Inside a torch lifter, a small gear motor stands upright and turns a screw below it through a coupling. This part holds the motor. The motor's axis, the datum, is 63 mm in front of an upright back plate, from which two M5 x 16 screws come forward, 20 mm either side of the axis; 9.5 mm of each stands out. The motor is 36 mm in diameter, with a locating rim 22 mm across and 2.5 mm deep, and four M3 threads, 7 mm deep, on a 28 mm circle. The 20 mm coupling ends 1 mm under this part. The motor gives up to 0.9 N m; bearings elsewhere take the screw's thrust. A cover leaves 43.5 mm to each side of the axis and 42.5 mm in front. We build 60 a year.

Only torque and the motor's own weight act here, so a small shelf of 6061 is ample. Spread over four screws on a 14 mm radius, 0.9 N m is 900 / 14 / 4 = 16 N each.

What matters is that the motor stands in line with the screw. The plate is therefore milled, with a 22.1 mm bore that centres the motor by its rim, and a straight rear edge that squares it to the back plate.

It is 10 mm thick. That leaves 2.5 mm of metal above and below the M5 threads in the rear edge, and lets M3 x 16 screws enter the motor by 6 mm. The edge threads are 12 mm deep for the 9.5 mm of screw.

The plate is 60 mm wide and reaches 24 mm in front of the axis, 6 mm past the motor. Its front corners are rounded to 8 mm, and it is anodised.

CAD program (CadQuery, mm):

```python
"""Lift motor plate."""

import math
import cadquery as cq

PITCH = {3: 0.5, 4: 0.7, 5: 0.8, 6: 1, 8: 1.25, 10: 1.5, 12: 1.75, 16: 2}
TAP_DRILL = {3: 2.5, 4: 3.3, 5: 4.2, 6: 5, 8: 6.8, 10: 8.5, 12: 10.2, 16: 14}
CLEAR = {3: 3.4, 4: 4.5, 5: 5.5, 6: 6.6, 8: 9, 10: 11, 12: 13.5}


def both(half, middle=0):
    return (middle - half, middle + half)


LIFTER_BACK = -75
BACK_T = 12
FACE_X = LIFTER_BACK + BACK_T
MOTOR_PLATE_T = 10
GEAR_MOTOR_HOLES = both(14 * math.cos(math.radians(45)))
LEDGE_SCREW_Y = both(20)


def tap_blind(body, m, plane, points, depth):
    """A thread of that depth, with four pitches of drilled hole under it."""
    return (
        body.copyWorkplane(plane)
        .pushPoints(points)
        .circle(m / 2)
        .cutBlind(depth)
        .pushPoints(points)
        .circle(TAP_DRILL[m] / 2)
        .cutBlind(depth + 4 * PITCH[m])
    )


def ledge(front, half, t):
    """A plate that stands out from the lifter's back on two M5 screws."""
    body = (
        cq.Workplane("XY")
        .moveTo((FACE_X + front) / 2, 0)
        .rect(front - FACE_X, 2 * half)
        .extrude(t)
    )
    back = cq.Workplane("YZ", origin=(FACE_X, 0, t / 2))
    return tap_blind(body, 5, back, [(y, 0) for y in LEDGE_SCREW_Y], 12)


plate = (
    ledge(24, 30, MOTOR_PLATE_T)
    .edges("|Z and >X")
    .fillet(8)
    .copyWorkplane(cq.Workplane("XY"))
    .pushPoints([(0, 0)])
    .circle(11.05)
    .cutThruAll()
    .pushPoints([(x, y) for x in GEAR_MOTOR_HOLES for y in GEAR_MOTOR_HOLES])
    .circle(CLEAR[3] / 2)
    .cutBlind(MOTOR_PLATE_T)
)

result = plate
```
